This is the shaft of a 400 W servo motor that drives a chain. Positions run rearward from the motor's mounting face.
- Output end 14 h6, from -30 to -3; key 5 x 5 x 20, starting 3 from the tip, sunk 3; M4 end screw entering 7.5
- Front bearing 15 x 35 x 11 at 0.7 to 11.7, pushed rearward against the shaft
- Two rotor cores, bore 16, pressed on from the rear, at 16.5 to 64.5, with a ring 1.5 thick and 16.1 in the bore at each end
- Rear bearing 10 x 26 x 8 at 79.6 to 87.6; it takes thrust both ways
- Encoder hub, bore 8 H6, clamped against that bearing's inner ring through a shim by an M3 screw; its bore ends at 101
- 245 N radial at -44.75 (433 N at peak torque), 98 N thrust, 3.8 N m, 4,500 rpm

Bending decides the front end. At 433 N the moment where the keyway's full width ends, 35.25 from the chain, is 433 x 35.25 = 15 N m, which gives 77 MPa on the section left there. C45 carries that without heat treatment.

The shaft is turned from bar and its seats are ground between centres. The countersinks of the M4 and M3 end threads serve as the centres, so every seat shares one axis.

The diameters fall toward the rear from a 19 mm collar: 16.03 for the cores, a 13 mm neck, 10 for the bearing and 8 for the encoder hub. Everything behind the collar can thus be pushed on from that end. The collar also stops the front bearing.

Grinding reliefs, 1.1 mm wide and 0.2 mm deep, let the wheel run out at the three shoulders. The rear journal ends 0.3 mm inside the bearing, and the stub ends at 100, so the M3 screw clamps the inner ring and not the shaft's own step.

The model, in CadQuery:

```python
"""Shaft."""

from math import radians, tan
import cadquery as cq

LEAD_IN = 0.5
PRESS = 0.03
M3 = 3
M3_CORE = 2.5
DRILL_POINT = 118
PILOT_H = 3
FRONT_WALL = 2
BRACKET_Z = 80
FRONT_BEARING, REAR_BEARING = (15, 35, 11), (10, 26, 8)  # 6202 and 6000, sealed, with C3 clearance
WAVE_H = 1.7
WAVE_Z = FRONT_WALL - PILOT_H
FRONT_BEARING_Z = WAVE_Z + WAVE_H
RETAINER_GAP = 0.4  # the rear bearing stands proud of its seat, so that the retainer clamps its outer ring and not the bracket
REAR_SEAT_L = REAR_BEARING[2] - RETAINER_GAP
REAR_BEARING_Z = BRACKET_Z - RETAINER_GAP
SHIM_Z = BRACKET_Z + REAR_SEAT_L
SHAFT_OUT = 30
SHAFT_D = 14
SHAFT_PLAY = 0.01
KEY_W = 5
KEY_L = 20
KEY_DEPTH = 3
KEY_FROM_TIP = 3
KEY_Z = KEY_FROM_TIP + KEY_L / 2 - SHAFT_OUT
M4 = 4
M4_CORE = 3.3
END_THREAD_L, END_DRILL_L = 15, 17.5
JOURNAL_OVER = 0.004  # the middle of k5
COLLAR_D, ROTOR_SEAT_D, NECK_D, STUB_D = 19, 16, 13, 8
STUB_END_Z, STUB_THREAD_L, STUB_DRILL_L = 100, 7, 8.5
STUB_PLAY = 0.003  # the middle of h5; the stub centres the disc hub by its H6 bore
RELIEF_W, RELIEF_DEPTH, EDGE = 1.1, 0.2, 0.3
ROWS = 2
ROTOR_Z, ROW_L = 16.5, 24
ROTOR_END_Z = ROTOR_Z + ROWS * ROW_L
BALANCE_T = 1.5
COUNTERSINK = 60


def revolved(points):
    """A closed outline of (radius, z) points, revolved about Z."""
    return cq.Workplane("XZ").polyline(points).close().revolve(360, (0, 0), (0, 1))


def blind_hole(d, depth, drill_d, drill_depth):
    """A countersunk tapped hole that runs down from z = 0 and ends in its drill's point."""
    point = drill_d / 2 / tan(radians(DRILL_POINT / 2))
    sink = EDGE / tan(radians(COUNTERSINK / 2))
    return revolved([
        (0, 0),
        (d / 2 + EDGE, 0),
        (d / 2, -sink),
        (d / 2, -depth),
        (drill_d / 2, -depth),
        (drill_d / 2, -drill_depth),
        (0, -drill_depth - point),
    ])


def circles(part, d, z):
    return part.edges("%CIRCLE").filter(lambda e: abs(e.radius() - d / 2) < 1e-4 and abs(e.Center().z - z) < 1e-4)


SHAFT_STEPS = [  # diameter, from, to
    (SHAFT_D - SHAFT_PLAY, -SHAFT_OUT, -PILOT_H),
    (FRONT_BEARING[0] + JOURNAL_OVER, -PILOT_H, FRONT_BEARING_Z + FRONT_BEARING[2]),
    (COLLAR_D, FRONT_BEARING_Z + FRONT_BEARING[2], ROTOR_Z - BALANCE_T),
    (ROTOR_SEAT_D + PRESS, ROTOR_Z - BALANCE_T, ROTOR_END_Z + BALANCE_T + 1),
    (NECK_D, ROTOR_END_Z + BALANCE_T + 1, REAR_BEARING_Z),
    (REAR_BEARING[0] + JOURNAL_OVER, REAR_BEARING_Z, SHIM_Z - EDGE),
    (STUB_D - STUB_PLAY, SHIM_Z - EDGE, STUB_END_Z),
]
SHAFT_RELIEFS = [  # journal's diameter, and where its grinding relief begins
    (SHAFT_STEPS[1][0], SHAFT_STEPS[1][2] - RELIEF_W),
    (SHAFT_STEPS[3][0], SHAFT_STEPS[3][1]),
    (SHAFT_STEPS[5][0], SHAFT_STEPS[5][1]),
]
KEY_FLOOR = SHAFT_D / 2 - KEY_DEPTH

shaft = revolved([(0, -SHAFT_OUT), *[(d / 2, z) for d, *ends in SHAFT_STEPS for z in ends], (0, STUB_END_Z)])
for k, (d, front, rear) in enumerate(SHAFT_STEPS):
    if d != COLLAR_D:
        shaft = circles(shaft, d, front if k < 2 else rear).chamfer(EDGE if k in (1, 4) else LEAD_IN)

for d, z in SHAFT_RELIEFS:
    relief = (
        cq.Workplane("XY", origin=(0, 0, z))
        .circle(d / 2 + 0.5)
        .circle(d / 2 - RELIEF_DEPTH)
        .extrude(RELIEF_W)
    )
    shaft = shaft.cut(relief)

keyway = (
    cq.Workplane("XZ", origin=(0, KEY_FLOOR, 0))
    .center(0, KEY_Z)
    .slot2D(KEY_L, KEY_W, 90)
    .extrude(-KEY_W)
)
end_hole = (
    blind_hole(M4, END_THREAD_L, M4_CORE, END_DRILL_L)
    .rotate((0, 0, 0), (1, 0, 0), 180)
    .translate((0, 0, -SHAFT_OUT))
)
stub_hole = blind_hole(M3, STUB_THREAD_L, M3_CORE, STUB_DRILL_L).translate((0, 0, STUB_END_Z))

result = shaft.cut(keyway).cut(end_hole).cut(stub_hole)
```
